Please design the glossy dark panel that surrounds a camera's lens and hides the frame behind it. Nothing needs to be seen through it.

Datum: head axis, z from the head's underside, front at −y. The head's surface has a 22 mm radius; the panel should be flush. The frame behind has a 19.6 mm radius, and thin tape bonds the panel to it. The shell's opening is 25.3 mm wide. Below, a speaker grille ends at z 19.85, but a lip on it, from radius 19.7 to 20.7, continues up to z 22.4 and must be held down. Above, another window starts at z 65.25.

A 13.6 mm lens ring passes through at z 50.3, and a 1.2 mm light pipe at z 63.4. Fingers and cleaning cloths will touch the panel. Annual quantity is 300,000.

Gloss and resistance to knocks point to black polycarbonate, moulded in a polished steel cavity, so it needs no paint. The panel is a piece of tube, from 19.7 to 22 mm radius; that leaves 0.1 mm for the tape and makes it flush.

It is 25.1 mm wide and runs from z 19.95 to 65.15, which keeps lines of 0.1 mm to its neighbours. Along the lower edge I cut away the inner part up to z 22.5. The remaining 1.25 mm laps over the grille's lip and holds it down, and no gap opens straight through to the frame.

The lens hole is 13.8 mm, 0.1 mm clear all round, and the light hole 1.26 mm. Both run straight to the front, along the draw, so the mould needs no slides. The parting line follows the edge, and the gate is on the upper end, where the next window's edge faces it.

The part in OpenSCAD (millimetres):

```openscad
// Lens window.

$fn = 96;

HEAD_R = 22;
LINE = 0.1;
WINDOW_W = 25.2;
GRILLE_TOP = 19.9;
WINDOW_SPLIT = 65.2;
LENS_Z = 50.3;
BEZEL_D = 13.6;
LIGHT_Z = 63.4;
LIGHT_D = 1.2;
FRAME_R = 19.6;
PANEL_R = FRAME_R + 0.1;
GRILLE_LIP = [1, 2.5];
HEAD_FN = 360;

module panel(low, high, outer = HEAD_R) {
    width = WINDOW_W - LINE;
    translate([0, 0, low + LINE / 2])
        linear_extrude(high - low - LINE)
            intersection() {
                difference() {
                    circle(r = outer, $fn = HEAD_FN);
                    circle(r = PANEL_R, $fn = HEAD_FN);
                }
                translate([-width / 2, -(HEAD_R + 1)])
                    square([width, HEAD_R + 1]);
            }
}

// it laps over the grille's lip
module lip() {
    translate([0, 0, GRILLE_TOP])
        cylinder(r = PANEL_R + GRILLE_LIP[0] + 0.05, h = GRILLE_LIP[1] + LINE, $fn = HEAD_FN);
}

module openings() {
    rotate([90, 0, 0])
        linear_extrude(HEAD_R + 1) {
            translate([0, LENS_Z]) circle(r = BEZEL_D / 2 + 0.1);
            translate([0, LIGHT_Z]) circle(r = LIGHT_D / 2 + 0.03);
        }
}

module window() {
    difference() {
        panel(GRILLE_TOP, WINDOW_SPLIT);
        lip();
        openings();
    }
}

window();
```
